Inside a robot's base, a motor stands upright on a sliding plate and drives the swing axis by a belt. Design what the plate slides on. Positions are in mm behind the swing axis and to each side; heights are from the sliding face.

1. It hangs under four cast bosses tapped M8, at 140 and 190 behind, ±84. Their faces are level with the sliding face.
2. The motor's axis is 164 behind. Its 52 mm pulley hangs below the face and must lift out after the motor slides 16 back. Four M5 screw tips, on a 122 mm circle at 45°, stand 1 mm below the plate.
3. Two M6 screws at 240 behind, ±59, clamp the plate. Two M6 shoulder screws at 114 behind, ±59, guide it.
4. An M6 tensioning screw pulls rearward, 40 to the right and 22 above the face, against up to 330 N.
5. Three earth wires with M4 ring lugs end here, on bare metal.

400 a year.

Everything here is holes in a flat plane, plus one point that has to stand up from it. A 6 mm steel sheet with a single bend covers that without tooling: laser-cut, bent, tapped and zinc plated. The zinc conducts, so the earth lugs can sit straight on it, in three M4 threads along the rear edge.

The pulley's opening is a slot 58 mm wide and 78 long, which lets the 52 mm pulley move back and then rise. Four slots 8 mm wide clear the motor's screw tips over the same travel.

The tensioning screw bears on a tab 20 mm wide, bent up at an inside radius of one thickness. At its root, 330 × 25 / 120 gives 69 MPa, so it needs no gusset. The M6 threads go right through the 6 mm sheet, one diameter of grip. The plate measures 190 × 186 mm without the tab.

CAD program (OpenSCAD, mm):

```openscad
/* Motor shelf. The pulley lifts out through its large slot; the small ones clear the tips of the motor's screws. It is also the base's earth bar.
The swing axis is at x = 0, y = 0, with the rear at minus x and the right at minus y. z = 0 is the underside, so the sliding face is at z = 6. */

$fn = 96;
eps = 0.01;

CLEAR_6 = 6.6;
CLEAR_8 = 9;

function polar(r, angle, centre = [0, 0]) = centre + r * [cos(angle), sin(angle)];
function ring_of(pcd, count, start = 0) = [for (k = [0 : count - 1]) polar(pcd / 2, start + 360 * k / count)];
function grid(xs, ys) = [for (x = xs, y = ys) [x, y]];

MOTOR_BOLTS = ring_of(122, 4, 45);
MOTOR_PAD = 62;
BELT_SPAN = 164.4;
SHELF_SCREWS = grid([-140, -190], [-84, 84]);
SHELF_T = 6;
SHELF_EDGE = -292;
SHELF_FRONT = -102;
SHELF_WIDTH = 186;
SHELF_CORNER = 4;
JACK_Y = -40;
JACK_Z = 84;
TAB_HALF = 10;
TAB_OVER = 7;
TAB_NECK = 2;
JACK_HOLE_Z = JACK_Z - MOTOR_PAD + SHELF_T;
TAB_BACK = SHELF_EDGE - TAB_NECK - 2 * SHELF_T;
GUIDE_TAPS = grid([-114], [-59, 59]);   // M6
SLIDE_TAPS = grid([-240], [-59, 59]);   // M6
SHELF_EARTHS = grid([-282], [-12, 18, 48]);   // M4: column, socket, swing cable

module slot(centres, width) {
    hull()
        for (x = [-centres / 2, centres / 2])
            translate([x, 0]) circle(d = width);
}

module holes(at, d) {
    for (p = at)
        translate(p) circle(d = d);
}

module shelf() {
    linear_extrude(SHELF_T)
        difference() {
            offset(r = SHELF_CORNER) offset(delta = -SHELF_CORNER)
                translate([SHELF_EDGE, -SHELF_WIDTH / 2])
                    square([SHELF_FRONT - SHELF_EDGE, SHELF_WIDTH]);
            translate([-BELT_SPAN - 7, 0]) {
                slot(20, 58, $fn = 192);
                for (p = MOTOR_BOLTS)
                    translate(p) slot(20, 8);
            }
            holes(SHELF_SCREWS, CLEAR_8);
            holes(GUIDE_TAPS, 6);
            holes(SLIDE_TAPS, 6);
            holes(SHELF_EARTHS, 4);
        }
}

// Bent up from a plate's rear edge, at a radius of its thickness.
module jack_tab(back, t) {
    top = JACK_HOLE_Z + TAB_OVER;
    edge = back + 2 * t + TAB_NECK;
    bend = [back + 2 * t, 2 * t];
    difference() {
        translate([0, JACK_Y + TAB_HALF, 0])
            rotate([90, 0, 0])
                linear_extrude(2 * TAB_HALF)
                    polygon(concat(
                        [[edge + eps, 0]],
                        [for (k = [0 : 24]) polar(2 * t, 270 - 90 * k / 24, bend)],
                        [[back, top], [back + t, top]],
                        [for (k = [0 : 24]) polar(t, 180 + 90 * k / 24, bend)],
                        [[edge + eps, t]]
                    ));
        translate([back - eps, JACK_Y, JACK_HOLE_Z])
            rotate([0, 90, 0])
                cylinder(d = CLEAR_6, h = t + 1);
    }
}

union() {
    shelf();
    jack_tab(TAB_BACK, SHELF_T);
}
```
